A furnace's fibre lining, with its heaters, is a loose stack 322 mm wide, 252 tall and 239 deep, of about 8 kg. It needs a wrap for floor and sides. Frame, back and lid close the rest.

Datum: centre plane, furnace front, bench.
- The lining's underside is 155 up; it runs from 66 to 305 back and is slid in from behind.
- Front frame: back face 66 back; 4 mm rivets 171 to each side, at 191, 281 and 371 up.
- Back sheet: front face 305 back; 4.2 tapping screws in the same pattern.
- Lid: underside 407 up; 4.2 tapping screws 171 to each side, at 124 and 270 back.
- Cooling air passes outside; stay within 185 of the centre plane.
- The wrap may reach about 200 °C, and cycles daily.
- No welding. 1,000 a year.

I fold floor and sides from one blank as an open trough, 322 mm inside, so the boards are held on three faces and still go in from behind. The sheet is 1 mm stainless 430. It stands the daily heat without scaling, and it expands by about 10.5 millionths per kelvin where 304 expands by 17, so it grows less at each heating.

All joints lie on flanges turned outward, away from the lining. Each side wall has three: front, back and top. They end 180 mm from the centre plane, which leaves 18 mm outside the wall with the fasteners at 171, in the middle. The front ones have 4.1 mm rivet holes. The back and top ones have 3.2 mm pilots, in which the tapping screws cut their own thread.

The flanges stop short of one another at the corners, so every bend can be made on the brake and nothing needs welding. The boards' soft edges crush into the inside radii.

The part in CadQuery (millimetres):

```python
"""Casing."""

import cadquery as cq

SKIN = 1
BEND = 2 * SKIN
FRAME_Y = 65
FLANGE_X = 180
LID_YS = (124, 270)
PILOT = 3.2
RIVET_HOLE = 4.1
MID_Z = 281
MOUTH_W, MOUTH_H = 222, 132
BOARD, THIN_BOARD, HEATER_T = 25, 20, 15
REAR_Y = 255
INNER_W, INNER_H = MOUTH_W + 2 * BOARD, MOUTH_H + 2 * (HEATER_T + BOARD)
OUTER_W, OUTER_H = INNER_W + 2 * BOARD, INNER_H + 2 * THIN_BOARD
CASE_Y, CASE_END = FRAME_Y + SKIN, REAR_Y + 2 * BOARD
CASE_LOW, CASE_TOP = MID_Z - OUTER_H / 2, MID_Z + OUTER_H / 2
BOTH = (-1, 1)

CASE_ROWS = [(s * (FLANGE_X - 9), MID_Z + z) for s in BOTH for z in (-90, 0, 90)]
LID_SCREWS = [(s * (FLANGE_X - 9), y) for s in BOTH for y in LID_YS]


def holes(plane, origin, points, d, reach=7):
    return cq.Workplane(plane, origin=origin).pushPoints(points).circle(d / 2).extrude(reach, both=True)


def folded(plane, corners, start, end, t=SKIN):
    """Bent sheet: the corners trace one face, and the metal lies on their left."""
    face = [cq.Vector(*corner) for corner in corners]
    lefts = [cq.Vector(a.y - b.y, b.x - a.x).normalized() for a, b in zip(face, face[1:])]
    back = [p + (a + b) * (t / (1 + a.dot(b))) for p, a, b in zip(face, [lefts[0], *lefts], [*lefts, lefts[-1]])]
    way = sum(plane.zDir.toTuple())
    outline = [(p.x, p.y) for p in [*face, *back[::-1]]]
    sheet = cq.Workplane(plane).workplane(offset=way * start).polyline(outline).close().extrude(way * (end - start))
    for p, q, a, b in zip(face[1:], back[1:], lefts, lefts[1:]):
        outside, inside = (p, q) if a.cross(b).z > 0 else (q, p)
        for corner, radius in ((outside, 2 * t), (inside, t)):
            middle = plane.toWorldCoords((corner.x, corner.y, way * (start + end) / 2))
            sheet = sheet.edges(cq.selectors.NearestToPointSelector(middle.toTuple())).fillet(radius)
    return sheet


x, low, top = OUTER_W / 2, CASE_LOW - SKIN, CASE_TOP - SKIN
ends = folded(
    cq.Plane.named("XY"),
    [(FLANGE_X, CASE_END), (x, CASE_END), (x, CASE_Y), (FLANGE_X, CASE_Y)],
    CASE_LOW + 10,
    CASE_TOP - BEND,
)
casing = (
    folded(
        cq.Plane.named("XZ"),
        [(-FLANGE_X, top), (-x - SKIN, top), (-x - SKIN, low), (x + SKIN, low), (x + SKIN, top), (FLANGE_X, top)],
        CASE_Y + BEND,
        CASE_END - BEND,
    )
    .union(ends)
    .union(ends.mirror("YZ"))
    .cut(holes("XZ", (0, FRAME_Y - SKIN, 0), CASE_ROWS, RIVET_HOLE))
    .cut(holes("XY", (0, 0, CASE_TOP + 2 * SKIN), LID_SCREWS, PILOT))
    .cut(holes("XZ", (0, CASE_END + SKIN, 0), CASE_ROWS, PILOT))
)

result = casing
```
